This cover closes the handwheel end of a worm gearbox on a water valve. It also supports the worm shaft and takes its thrust. Datum: the outer face of the 0.5 mm gasket; depths run into the gearbox.

- Gear housing: 47 mm bore, end boss 72 mm across, six M6 on a 58 mm circle.
- Shaft: 25 mm, passing right through, turned by hand.
- Bush for it: 25 × 28 × 20 mm, from 4 to 24 mm deep.
- Thrust bearing: stationary washer 42 mm across, outer face 25.5 mm deep. A shim, 30 × 42 mm and about 1 mm thick, lies behind it and sets the end play.
- Lip seal: 25 × 40 × 7 mm, on the weather side.

The worm pushes outward with up to 760 N m / 0.072 m = 10.5 kN. Grease inside, rain outside, −10 to 80 °C. Make 600 a year.

Thrust, shaft support and sealing all have to line up on one axis. One ductile iron casting holds the three seats; those of bush and seal are turned in a single chucking. The outside is epoxy-coated.

- **Spigot:** 47 mm with 0.03 mm play, which centres the shaft in the housing. It reaches 29 mm in, to the thrust bearing.
- **Recess in its tip:** 43 mm across and 4.5 mm deep. It holds the 1 mm shim and most of the bearing's washer, so neither can drop out of line.
- **Bush bore:** 28 H7, running from the recess to the seal's pocket.
- **Seal pocket:** 40 mm across and 7.5 mm deep, so the 7 mm seal sits inside the face.
- **Flange:** 72 mm like the boss, 13.5 mm thick. The thrust puts 10.5 / 6 = 1.75 kN on each screw. The heads sit in pockets 8 mm deep, with 5.5 mm of iron beneath.

The part in build123d (millimetres):

```python
"""End cover. z = 0 on the gasket; the spigot points along z, and its recess holds the shim and the bearing's washer."""

from build123d import *

EDGE_BREAK = 0.5  # of the cut edges that a hand meets
HUB_PLAY = 0.03
WORM_SHOULDER = 47
WORM_END_PLAY = 0.04
SHIM, SHIM_RECESS = (30, 42, 1), 4.5  # DIN 988, chosen at assembly to give that end play
WORM_BUSH_D = 28
LIP_SEAL_D, LIP_SEAL_W = 40, 7
THRUST_H = 11  # height
BARREL_END_D = 72
BARREL_LEFT = -83
END_BORE = 47
THRUST_ROOM_D = 43
GASKET_T = 0.5  # oil-proof gasket paper
END_COVER_T, END_CIRCLE, END_SCREWS, END_GRIP = 13.5, 58, 6, 5.5
CLEARANCE = {3: 3.4, 5: 5.5, 6: 6.6, 8: 9, 10: 11, 12: 13.5}
COUNTERBORE = {6: 10.5, 8: 14}
THRUST_SEAT = WORM_SHOULDER + THRUST_H
END_FACE = BARREL_LEFT - GASKET_T
SHIM_SEAT = -THRUST_SEAT - WORM_END_PLAY - SHIM[2]
END_SPIGOT_L = SHIM_SEAT + SHIM_RECESS - END_FACE


def outline(points, plane=Plane.XZ):
    """A closed sketch through (u, v) corners; a third number rounds that corner."""
    with BuildSketch() as sketch:
        with BuildLine():
            Polyline(*[p[:2] for p in points], close=True)
        make_face()
        for u, v, radius in (p for p in points if len(p) == 3):
            fillet(sketch.vertices().sort_by_distance((u, v, 0))[0], radius)
    return plane * sketch.sketch


def end_places(z=0):
    return [tuple(Vector(END_CIRCLE / 2, 0, z).rotate(Axis.Z, 360 * k / END_SCREWS)) for k in range(END_SCREWS)]


spigot, tip, seat = (END_BORE - HUB_PLAY) / 2, END_SPIGOT_L, END_SPIGOT_L - SHIM_RECESS
seal_floor = LIP_SEAL_W + 0.5 - END_COVER_T
with BuildPart() as cover:
    revolve(outline([(LIP_SEAL_D / 2, 1 - END_COVER_T), (LIP_SEAL_D / 2 + 0.4, -END_COVER_T), (BARREL_END_D / 2, -END_COVER_T, 1), (BARREL_END_D / 2, 0, 0.8), (spigot, 0),
                     (spigot, tip - 1.5), (spigot - 0.6, tip), (THRUST_ROOM_D / 2, tip), (THRUST_ROOM_D / 2, seat),
                     (WORM_BUSH_D / 2 + 0.4, seat), (WORM_BUSH_D / 2, seat - 1), (WORM_BUSH_D / 2, seal_floor), (LIP_SEAL_D / 2, seal_floor)]), Axis.Z)
    with Locations(*[Location(p, (180, 0, 0)) for p in end_places(-END_COVER_T)]):
        Hole(CLEARANCE[6] / 2)
        CounterSinkHole(COUNTERBORE[6] / 2, COUNTERBORE[6] / 2 + EDGE_BREAK, END_COVER_T - END_GRIP, counter_sink_angle=90)

result = cover.part
```
